In a heavy-lift drone the engine floor hangs below the waist frame. Four uprights tie the two together, two on each side.

Requirements, with heights from the ground:
- Lower neighbour: a cross-bearer, 32 mm wide, flat top at 426 mm.
- Upper neighbour: a long rail, 32 mm wide, flat underside at 741 mm, at right angles to the bearer.
- Each upright stands plumb, centred on both.
- Neighbours are 6061 aluminium box tube, their long edges rounded to 4 mm.
- Pull in a 2.5 g manoeuvre with payload: 0.6 kN each. In a hard touchdown the engines pull with 1.0 kN each.
- A small exhaust bracket is later attached to one of the four by a straight edge, 26 mm long.
- Outdoor use; 160 a year.

The pull is small: 1.0 kN over roughly 230 mm² of metal is under 5 MPa. The joints decide the section. Bearer and rail are both 32 mm wide and cross at right angles, so a 32 × 32 mm box sits flush with both and can be welded all round.

I use 6061-T6 box tube with 2 mm walls. Its flat sides also give the exhaust bracket somewhere to stand, which a round tube would not.

Both neighbours are level where the upright meets them, and flat but for their rounded edges. Over those edges two of its walls stand clear, by 0.5 mm at their inside and 4 mm at their outside, and the weld fills that groove. Two square saw cuts at 315 mm are enough, with no notching, and all four pieces are the same. A 3 mm hole in one side lets the air escape, since the welds close both ends. It sits 94 mm above the lower end, so if it stayed open, rain could get in, stand below it and freeze. I therefore have it closed with polyurethane sealant once the frame is welded and painted.

CAD program (CadQuery, mm):

```python
"""Post. It lies along X, with its lower end at the origin."""

import cadquery as cq

RAIL = 32
RAIL_BOX = (RAIL, RAIL, 2, 4)  # (w, h, wall, r)
WAIST_Z = 773  # height of the long rail's top
BEARER_TOP = 426
VENT_D = 3  # lets the air out of a tube while it is welded shut; closed with sealant after painting

w, h, wall, r = RAIL_BOX
length = WAIST_Z - RAIL - BEARER_TOP
underside = h / 2
vent_x = round(length * 0.3)

room = (
    cq.Workplane("YZ")
    .rect(w - 2 * wall, h - 2 * wall)
    .extrude(length)
    .edges("|X")
    .fillet(r - wall)
)
vent = cq.Workplane("XY", origin=(vent_x, 0, -underside)).circle(VENT_D / 2).extrude(underside)

tube = (
    cq.Workplane("YZ")
    .rect(w, h)
    .extrude(length)
    .edges("|X")
    .fillet(r)
    .cut(room)
    .cut(vent)
)

result = tube
```
